- Seals the cover of a robot joint against dust, sparks and showers. There is gear grease and a circuit board inside.
- Datum: the joint's axis. The housing is a barrel 150 mm across with a 5 mm wall, cut off at 18°, so its rim is an oval of 157.7 × 150 mm.
- The cover rests on the inner part of the rim. From the outer edge to 3.1 mm inward it leaves a gap 0.8 mm high.
- Three M3 screws hold the cover, 70 mm from the axis. Round each, a flat of 4 mm is sunk into the rim, and nothing may lie on it.
- The cover comes off for repairs and goes back on by hand.
- 48 a year.

Grease rules out natural rubber, so this is NBR. A flat ring cut by laser from 1 mm sheet needs no mould, and in the 0.8 mm gap it is squeezed by a fifth. The cover's hard seat inside the gap stops the squeeze there, however tightly the screws are driven.

The ring is 2.8 mm wide. It starts 0.2 mm inside the rim's edge and ends 3.0 mm in. Squeezed rubber keeps its volume, and the ring's section of 2.8 mm² finds only 3.1 × 0.8 = 2.5 mm² of gap, so about 0.4 mm of it bulges out past the edge once the cover is down. That doesn't harm the seal. The screws' flats begin just there, so the ring passes outside all three screws and needs no holes. But this leaves the cover's own screw holes inside the seal: water that stands on a screw's head could creep under it, down the hole and past the hard seat into the joint, and the ring can't stop it. So I have each head set on a smear of neutral silicone, which seals the face, 1 mm wide, between the head's edge at 5.5 mm and its hole of 3.4 mm. The silicone needs a day to set before the joint gets wet. Whenever the cover has been off, the old smear is cleaned away and a new one put on.

Because the rim is slanted, the ring is an oval, 157.3 × 149.6 mm outside. I draw it from four arcs that follow the rim, with the same width all round. The oval also shows the fitter how it lies.

CAD program (FreeCAD, mm):

```python
"""Large cap gasket, drawn flat: the origin is where the joint's axis meets the rim, and Z stands square to the rim, 18 degrees off that axis."""

import math
import FreeCAD as App
import Part
from FreeCAD import Vector

GASKET_W = 2.8
GASKET_T = 1
GASKET_INSET = 0.2

OD = 150  # housing
SLANT = 18  # of the rim under the cap


def rim_oval(inset):
    """Four arcs that follow the slanted rim, so far inside its edge."""
    b = OD / 2
    a = b / math.cos(math.radians(SLANT))
    spread = (a - b) * (a + b + math.hypot(a, b)) / 2
    end_centre, side_centre = Vector(spread / a, 0, 0), Vector(0, -spread / b, 0)
    direction = end_centre - side_centre
    direction.normalize()
    x, y, _ = end_centre + direction * (a - inset - end_centre.x)
    edges = []
    for side in (-1, 1):
        edges.append(Part.Arc(Vector(side * x, -side * y, 0), Vector(side * (a - inset), 0, 0), Vector(side * x, side * y, 0)).toShape())
        edges.append(Part.Arc(Vector(side * x, side * y, 0), Vector(0, side * (b - inset), 0), Vector(-side * x, side * y, 0)).toShape())
    return Part.Face(Part.Wire(edges))


def cap_gasket():
    """It passes outside the cover's screws, so their heads are set on neutral silicone."""
    outer = rim_oval(GASKET_INSET).extrude(Vector(0, 0, GASKET_T))
    inner = rim_oval(GASKET_INSET + GASKET_W).extrude(Vector(0, 0, GASKET_T))
    return outer.cut(inner)


result = cap_gasket()
Part.show(result)
```
